A short mast on the side of a gantry beam carries the end of a cable chain. We need the piece that holds the mast to the beam; fitters take it off when they change the chain.

Measured from the mast's axis:
- Mast: 38.1 mm square steel tube, 200 mm long, standing square to the beam's face and welded on.
- Beam: steel tube with 7.94 mm wall, which may be tapped. Its flat ends 17.6 mm above the axis and runs on well below it.
- Along the beam, the next obstacle is 58 mm away.
- Load: 100 N downwards, 211 mm out from the beam's face.
- Workshop air with coolant mist. Forty a year.

The load gives 100 x 0.211 = 21 Nm, which presses the foot's lower edge onto the beam and pulls on its screws. A laser-cut plate in S235, 50 x 100 x 6.35 mm, is enough.

I put two M8 screws on the level of the mast's axis, 76 mm apart along the beam. The lower edge lies 25 mm below them, so they share 21 / 0.025 = 840 N, or 420 N each. A 13 mm screw head then keeps about 12 mm clear of the tube, which leaves room for the weld and the key.

The upper edge runs 7 mm past the flat, over the beam's rounded corner. That costs nothing here, because the load bears on the lower edge. The holes are 9 mm and the corners have a 4 mm radius.

The model, in build123d:

```python
"""Mast foot."""

from build123d import *

PLATE = 6.35
CLEAR = {4: 4.5, 5: 5.5, 6: 6.6, 8: 9, 10: 11, 12: 13.5}  # ISO 273, medium
MAST_FOOT = (50, 100)
MAST_BOLTS = 76
CUT = Mode.SUBTRACT
ON_BASE = (Align.CENTER, Align.CENTER, Align.MIN)
MAST_XY = [(0, s * MAST_BOLTS / 2) for s in (-1, 1)]


def rod(d, z0, z1, mode=Mode.ADD):
    with Locations((0, 0, min(z0, z1))):
        Cylinder(d / 2, abs(z1 - z0), align=ON_BASE, mode=mode)


def holes(points, d, z0, z1):
    with Locations(*points):
        rod(d, z0, z1, CUT)


def rounded(w, h, r):
    with BuildSketch(mode=Mode.PRIVATE) as sketch:
        RectangleRounded(w, h, r)
    return sketch.sketch


def prism(sketch, z0, z1, plane=Plane.XY, mode=Mode.ADD):
    extrude(plane.offset(min(z0, z1)) * sketch, abs(z1 - z0), dir=plane.z_dir, mode=mode)


def plate(w, h, t, r=1, points=(), d=0):
    with BuildPart() as part:
        prism(rounded(w, h, r), 0, t)
        if points:
            holes(points, d, 0, t)
    return part.part


result = plate(*MAST_FOOT, PLATE, 4, MAST_XY, CLEAR[8])
```
